Grippers bolt to this part at the end of a robot arm, on a face to ISO 9409-1-50-4-M6 with a 63 mm boss and the 6 mm pin hole toward the wrist camera. The tool face lies 14.75 mm beyond the end body, which offers a 63 mm bore, a flat metal seat out to 78.4 mm, and, on a 73.2 mm circle, four M3 threads from 30° and a 3 mm dowel at 150°, counted anticlockwise from the camera as seen from the arm. Outside that seat, up to 85 mm, a plastic light ring is sealed by an O-ring of 1 mm cord on an 82 mm circle. A round circuit board hangs behind, on three M3 posts at 67°, 157° and 293° on a 42 mm circle. The load is 14 kg with peaks of 54 Nm, coolant may splash, and 600 are made yearly.

Tools are changed often, and the M6 threads and pin hole must stay true, so this is 6061-T6 bar, turned, then drilled and reamed on the mill.

A 1.3 mm high pilot centres it in the end body. The rim is 8.1 mm thick, and its M3 heads sink 3.3 mm. Under 54 Nm of tilt the most loaded screw takes about 2 × 54/(4 × 0.0366) = 740 N. The dowel helps the clamped face against twist.

The M6 holes end 11.8 mm deep, point included, in 16 mm of metal. They stay blind, so coolant can't reach the board through them. The four M3 holes do go right through, inside the O-ring's circle, and past bare heads coolant would creep into the metal seat and on to the board. Each head is therefore bedded in neutral-curing silicone sealant: a bead laid under it squeezes out into the gap round it as the screw is tightened, until metal bears on metal. The sealant needs a day to cure before coolant may reach it, and is renewed whenever the flange has been off. The standard's recess, 31.5 mm wide and 6 mm deep, still leaves 10 mm behind it. A groove 0.7 mm deep holds the light ring's O-ring, and the outer edge is rounded to 3 mm for people's hands.

CAD program (build123d, mm):

```python
"""Tool flange. z points to the arm and x to the camera; the seat on the end body is at z = -43.9, and the tool face looks down at z = -58.65."""

import math
from types import SimpleNamespace as Sizes
from build123d import *

FLANGE_REACH = 113.15  # J5 to the tool face
PLATE = 1.5  # the pressure plate
RESILIENT = 1  # the resilient plate, a wave spring, as clamped
FACING = 0.5  # the friction washer on each face of the brake disc
DISC_DEPTH = RESILIENT + FACING  # from the shelf down to the disc
SLIDE_AT, SLIDE_LIFT = 2, 2  # the sliding plate with the brake released, and how far the springs lift it
CATCH_GAP = 0.5
ARM_GAP, LUG_GAP = 1.5, 0.3  # of the lever's arms: to the guide pins' heads as these orbit, and to the pivot's lugs
LEVER_T = 1
GUIDE_HEAD = 1.2
CARRIER_T, BOARD_T = 2, 1.6
MOTOR_HEAD_PLUG = 232  # degrees
STRANDS = {"power": (140, 12), "bus": (220, -13), "camera": (-8, None), "wrist": (290, 12)}
SOLENOID = Sizes(r=6, thread=6, pitch=0.5, neck=4, stands=1, rod=1.25, tail=4, hexagon=(10, 2.5))
SHORT_STROKE = Sizes(name="Solenoid", length=11.5, reach=8, stroke=0.6, grams=(8, 2), rating="15 N held at 1.2 W, 14 N at 0.4 mm on a 12 W pulse")
LONG_STROKE = Sizes(name="Long solenoid", length=18, reach=9, stroke=4, grams=(11, 3), rating="conical pole, 4 N held at 1.2 W, 1.2 N at 4 mm on a 12 W pulse")
HEAVY = Sizes(name="Heavy", strands=("power", "bus", "wrist"), shaft=17, bore=14.25, clip=(16.15, 1.5), tube=13, tube_wall=2, columns=47, board=51, board_hole=16, flat=38, spacers=(8, 12), lead=(37.5, 2.2), mouth=19,
              t=3, disc_t=2, tab=2.5, pin=4, spring=(6, 8), plate=35, plate_screws=[(36.5, a) for a in (0, 115, 245)], dowels=(39.5, 26), tube_bearing=("6705", 16), bundle=3.8, core=2.7, plug=7,
              ratchet=(2, 1, 1, 540), bridge=8.5, pivot=32, coil=LONG_STROKE, motor_plug=(21, 18), margin=4.5)
LIGHT = Sizes(name="Light", strands=("power", "bus"), shaft=11, bore=9, clip=(10.5, 1.2), tube=8, tube_wall=1.5, columns=34, board=38, board_hole=11, flat=27, spacers=(6, 6), lead=(29.2, 1.3), mouth=14.5,
              t=2, disc_t=1.5, tab=1.5, pin=3, spring=(6, 6.4), plate=27, plate_screws=[], dowels=(28.6, 22), tube_bearing=("6702", 10.5), bundle=3.3, core=1.6, plug=7.7,
              ratchet=(1.5, 0.5, 0.6, 215), bridge=7.5, pivot=-29.5, coil=SHORT_STROKE, motor_plug=(12, 9), margin=2.3)
for k in (HEAVY, LIGHT):
    k.catch, k.guides, k.disc = k.shaft + 6, k.shaft + 6.5, k.shaft + 14.5
    k.head_r = k.pin / 2 + 1  # of a guide pin
    k.arms = k.guides + k.head_r + ARM_GAP
    k.lugs = k.arms - LUG_GAP - PLATE  # they stand between the arms
    k.solenoid, k.ring = k.shaft + 12, k.shaft + 5
    k.ledge = DISC_DEPTH + k.disc_t + FACING  # depth of the brake's seat
    k.journal = k.tube - 0.5  # both ends of the centre tube
    k.nose = SLIDE_AT + k.t  # where the lever bears on the sliding plate
    k.pivot_at, k.lever_top = k.nose + 3, k.nose + k.bridge
    k.ratchet_at = k.nose + SLIDE_LIFT + GUIDE_HEAD + CATCH_GAP
    k.ratchet_t, k.lining, k.cone, k.clamp = k.ratchet
    k.clip_at = k.ratchet_at + k.ratchet_t + k.lining + k.cone
    k.carrier_at = k.lever_top + k.coil.reach - SOLENOID.stands - CARRIER_T
    k.spring_d = k.pin + 1.3
    k.axle = 2 * (k.arms + LEVER_T) + 1
    k.control_at = k.carrier_at + CARRIER_T + k.spacers[0]
    k.power_at = k.control_at + BOARD_T + k.spacers[1]
    k.comb_at = round(k.control_at + 0.5)  # top of the cable comb's post, which stands on the columns' circle toward the branch
    # Mouths of the power board's sockets: (x, y, the way they face).
    k.sockets = {f"{strand} tube": (k.mouth * math.cos(math.radians(a)), k.mouth * math.sin(math.radians(a)), a - 180) for strand, (a, _) in STRANDS.items() if strand in k.strands}
    k.sockets |= {f"{strand} window": (k.flat - 4, STRANDS[strand][1], 0) for strand in ("power", "bus")}
    k.micro_fits = ["wrist tube"] if k is HEAVY else ["power tube", "power window"]
    # The same for the control board.
    k.plugs = {"motor head": ((k.board - 6) * math.cos(math.radians(MOTOR_HEAD_PLUG)), (k.board - 6) * math.sin(math.radians(MOTOR_HEAD_PLUG)), MOTOR_HEAD_PLUG),
               "output head": (k.flat - 4 - 3 * (k is HEAVY), 8, 0), "solenoid": (-k.solenoid, 12, -90), "thermistor": (0, k.lead[0] - 10 - (k is HEAVY), 90)}
LARGE = Sizes(
    name="Large", r=75, waist=75.8, waist_z=-18, out=100.2, rim=10.4, band=9.6, band_t=2, branch=80.8, top=97.1,
    blend=(4.5, 13, 2.5), low_seam=(19.5, 58, 78), high_seam=(42.6, 68, 82.5), cap_edge=8, dish_r=57, notch=9.5,
    cap_screws=[(64.5, a) for a in (40, 140, 220, 320)],
    # Inside: a size 32 strain wave gear and a 115 mm frameless motor
    kit=HEAVY, wall=4.5, backing=3, cap_wall=3, posts=(70,), pilot=57, link_bolts=66, link_screw=("ISO4762", 6, 12, 8), link_seal=73, radial_screw=(4, 12), radials=16, drive_pin=(6, 14, 61.5), brake_force=240, pair=("power", HEAVY),
    hub=68, hub_top=20, hub_screw=(5, 20), gear=32, ratio=120, gear_r=71, gear_bolts=66, gear_screw=(5, 50), gear_long=44,
    spline=(41, 55, 9), spline_bolts=50, wave=(18, 22.5, 13), bearing=("6809", 29), cover_t=5, stator=57.5, stator_long=38, rotor=(26, 35), web=8, sleeve=69, shrink=0.03, swell=0.025)
MEDIUM = Sizes(
    name="Medium", r=58.7, waist=59.6, waist_z=-12, out=81.5, rim=10, band=7.5, band_t=1.5, branch=68, top=78,
    blend=(4.5, 10, 2.5), low_seam=(3, 37, 63.5), high_seam=(19.5, 48, 67), cap_edge=7, dish_r=44, notch=8.5,
    cap_screws=[(50.5, a) for a in (40, 140, 220, 320)],
    # Inside: a size 25 gear and an 85 mm motor
    kit=HEAVY, wall=4, backing=4.5, cap_wall=2.6, posts=(55,), pilot=45, link_bolts=51.5, link_screw=("ISO4762", 4, 12, 7), link_seal=57, radial_screw=(3, 10), radials=16, drive_pin=(5, 12, 47.5), brake_force=145, pair=("wrist", LIGHT),
    hub=52.5, hub_top=18, hub_screw=(4, 20), gear=25, ratio=100, gear_r=55, gear_bolts=51, gear_screw=(4, 40), gear_long=37,
    spline=(32, 42.5, 8), spline_bolts=38.5, wave=(14.5, 17.5, 10), bearing=("6807", 23.5), cover_t=4, stator=42.5, stator_long=28, rotor=(21, 26.5), web=6, sleeve=54.5, shrink=0.025, swell=0.02)
SMALL = Sizes(
    name="Small", r=42.5, waist=44.5, waist_z=12, out=54.5, rim=4, band=6.3, band_t=1.2, branch=51.5, top=59.3,
    blend=(1.4, 8, 3), low_seam=(7, 33.5, 46), high_seam=(17, 38, 48.5), cap_edge=6.5, dish_r=32, notch=7.5,
    cap_screws=[(LIGHT.columns, 0), (37.5, 120), (37.5, 255)],
    # Inside: a size 17 gear and a 60 mm motor
    kit=LIGHT, wall=3, backing=0, cap_wall=2.4, posts=(LIGHT.comb_at, 12), pilot=31.5, link_bolts=37, link_screw=("ISO7380", 3, 8, 6), link_seal=40.5, radial_screw=(2.5, 8), radials=8, drive_pin=(3, 8, 33.5), brake_force=72, pair=("power", LIGHT),
    hub=37.5, hub_top=10.5, hub_screw=(3, 16), gear=17, ratio=100, gear_r=40, gear_bolts=37, gear_screw=(3, 30), gear_long=28.5,
    spline=(22, 30, 6.5), spline_bolts=27, wave=(9.5, 12.5, 7), bearing=("6805", 18.5), cover_t=3, stator=30, stator_long=19.5, rotor=(15, 18.5), web=5, sleeve=38, shrink=0.02, swell=0.015)
for j in (LARGE, MEDIUM, SMALL):
    j.foot = j.rim + j.band - j.out  # the housing's open end
    j.gear_at = j.hub_top - j.out
    j.shoulder = j.gear_at + j.gear_long + j.cover_t  # the gear is screwed against it
    j.stator_at = j.shoulder + 0.5
    j.shelf = j.stator_at + j.stator_long + 0.5 + j.web
    j.shelf_r = max(r for r, _ in j.cap_screws) + 3
    j.turns = round(j.stator_long / 4.5)  # the winding's overhang at each end
    j.post = sum(j.posts)
    j.cross_pin_at = j.stator_at + j.turns + 2.5
    j.collar = j.rim + j.band - 0.3
    j.radial_at = (j.rim + j.collar) / 2
    j.lap = j.hub_top + j.spline[2] - j.gear_screw[0] - 0.5  # the collar goes on inside the housing, up to the gear's screw heads
    j.hub_bottom = j.hub_top - (14 if j is SMALL else 20)
SEAL = Sizes(cord=1, wide=1.5, deep=0.8)  # O-rings and their grooves; this part's groove is as deep as LIGHT_RING.groove
CHAMFER = 0.5
SLIP = 0.03  # off the radius of every pilot
DOWEL = Sizes(d=3, long=8, angle=11.25)  # clocks each ring and adapter
END_LENGTH = FLANGE_REACH - SMALL.out
END_BODY, FLANGE_PLATE = 43.9, 8.1
FLANGE_PILOT = 1.3
LIGHT_RING = Sizes(high=3.6, wall=2.2, seal=41, groove=0.7, play=0.1)  # it floats between two O-rings, with that play to each metal face
TOOL = Sizes(boss=31.5, recess=15.75, deep=6, bolts=25, screw=6, pin=6)  # ISO 9409-1-50-4-M6
FLANGE_SCREWS = (36.6, (30, 120, 210, 300))
FLANGE_DOWEL = 150  # degrees, on the screws' circle
TOOL_BOARD = Sizes(r=30, holes=21, angles=(67, 157, 293), spacer=5)
PITCH = {2: 0.4, 2.5: 0.45, 3: 0.5, 4: 0.7, 5: 0.8, 6: 1, 10: 1.5}
CLEAR = {2: 2.4, 2.5: 2.9, 3: 3.4, 4: 4.5, 5: 5.5, 6: 6.6, 10: 11}
POINT = 0.3  # a twist drill's point, over its diameter


def on_circle(r, angle, z=0):
    return (r * math.cos(math.radians(angle)), r * math.sin(math.radians(angle)), z)


def bevelled(points):
    """An outline of (r, z) corners; a third number chamfers that corner."""
    out = []
    for before, p, after in zip(points[-1:] + points[:-1], points, points[1:] + points[:1]):
        if len(p) == 2:
            out.append(p)
            continue
        for q in (before, after):
            t = p[2] / math.dist(p[:2], q[:2])
            out.append((p[0] + (q[0] - p[0]) * t, p[1] + (q[1] - p[1]) * t))
    return out


def turned(points):
    return Solid.revolve(Face(Wire.make_polygon([(r, 0, z) for r, z in bevelled(points)])), 360, Axis.Z)


def sleeve(inner, outer, z0, z1):
    return [(inner, z0), (outer, z0), (outer, z1), (inner, z1)]


UP, DOWN = (0, 0, 1), (0, 0, -1)


def drilled(at, along, d, depth, blind=False, **more):
    """A hole from at along a way: depth is that of its full diameter."""
    return Sizes(**{"at": tuple(at), "along": tuple(along), "d": d, "depth": depth, "blind": blind, "tap": 0, "counterbore": None, "countersink": 0, "ream": 0} | more)


def tapped(at, along, size, grip, blind=True, pitch=None, **more):
    pitch = pitch or PITCH[size]
    thread = round(grip + 1.6 * pitch, 1) if blind else grip
    return drilled(at, along, round(size - pitch, 2), round(thread + 1.7 * pitch, 1) if blind else grip, blind, tap=size, thread=thread, pitch=pitch, **more)


def reamed(at, along, size, depth, blind=True):
    return drilled(at, along, round((size - 0.1) * 20) / 20, depth + 0.7 * blind, blind, ream=size, thread=depth)


def hole_shape(h):
    point = POINT * h.d if h.blind else 0
    wide = (h.tap or h.ream or h.d) / 2
    mouth = [(wide, -0.1)]
    if h.counterbore:
        mouth = [(h.counterbore[0] / 2, -0.1), (h.counterbore[0] / 2, h.counterbore[1]), (wide, h.counterbore[1])]
    if h.countersink:
        mouth = [(h.countersink / 2 + 1, -1), (wide, h.countersink / 2 - wide)]
    end = h.depth + (0 if h.blind else 0.1)
    bottom = [(wide, h.thread), (h.d / 2, h.thread), (h.d / 2, end)] if h.blind and wide > h.d / 2 else [(wide, end)]
    return Plane(h.at, z_dir=h.along) * turned([(0, mouth[0][1]), *mouth, *bottom, (0, end + point)])


def drill(holes):
    """Cuts the holes into the piece that is being built."""
    add([hole_shape(h) for h in holes], mode=Mode.SUBTRACT)


def seal_groove(r, z, way, deep=SEAL.deep):
    """The groove for an O-ring, in a face that looks along way."""
    return turned(sleeve(r - SEAL.wide / 2, r + SEAL.wide / 2, z - deep * way, z + 0.1 * way))


def tool_flange_outline():
    face, plate, top, pilot = -END_LENGTH, -END_BODY - FLANGE_PLATE, -END_BODY, SMALL.pilot - SLIP
    edge = [(SMALL.r - 3 + x, plate + 3 + y) for x, y, _ in (on_circle(3, a) for a in (-90, 0))]
    return [(0, face + TOOL.deep), (TOOL.recess, face + TOOL.deep), (TOOL.recess, face, CHAMFER), (TOOL.boss, face, CHAMFER), (TOOL.boss, plate), *edge, (SMALL.r, top), (pilot, top), (pilot, top + FLANGE_PILOT, 0.4), (0, top + FLANGE_PILOT)]


def tool_flange_holes():
    r, angles = FLANGE_SCREWS
    return Sizes(
        face=[*(tapped(on_circle(TOOL.bolts, a, -END_LENGTH), UP, TOOL.screw, 7) for a in (45, 135, 225, 315)), reamed((TOOL.bolts, 0, -END_LENGTH), UP, TOOL.pin, TOOL.deep),
              *(drilled(on_circle(r, a, -END_BODY - FLANGE_PLATE), UP, CLEAR[3], FLANGE_PLATE, counterbore=(7, 3.3)) for a in angles)],  # these go right through: their screws' heads are bedded in silicone sealant
        back=[tapped(on_circle(TOOL_BOARD.holes, a, FLANGE_PILOT - END_BODY), DOWN, 3, 5) for a in TOOL_BOARD.angles] + [reamed(on_circle(r, FLANGE_DOWEL, -END_BODY), DOWN, DOWEL.d + 0.05, DOWEL.long / 2)])


with BuildPart() as flange:
    with BuildSketch(Plane.XZ):
        outline = bevelled(tool_flange_outline())
        i = outline.index((SMALL.r, -END_BODY))
        with BuildLine():
            Polyline(*outline[i - 1:], *outline[:i - 1])
            RadiusArc(outline[i - 2], outline[i - 1], -3)
        make_face()
    revolve(axis=Axis.Z)
    add(seal_groove(LIGHT_RING.seal, -END_BODY, 1, LIGHT_RING.groove), mode=Mode.SUBTRACT)
    drill([h for group in vars(tool_flange_holes()).values() for h in group])

result = flange.part
```
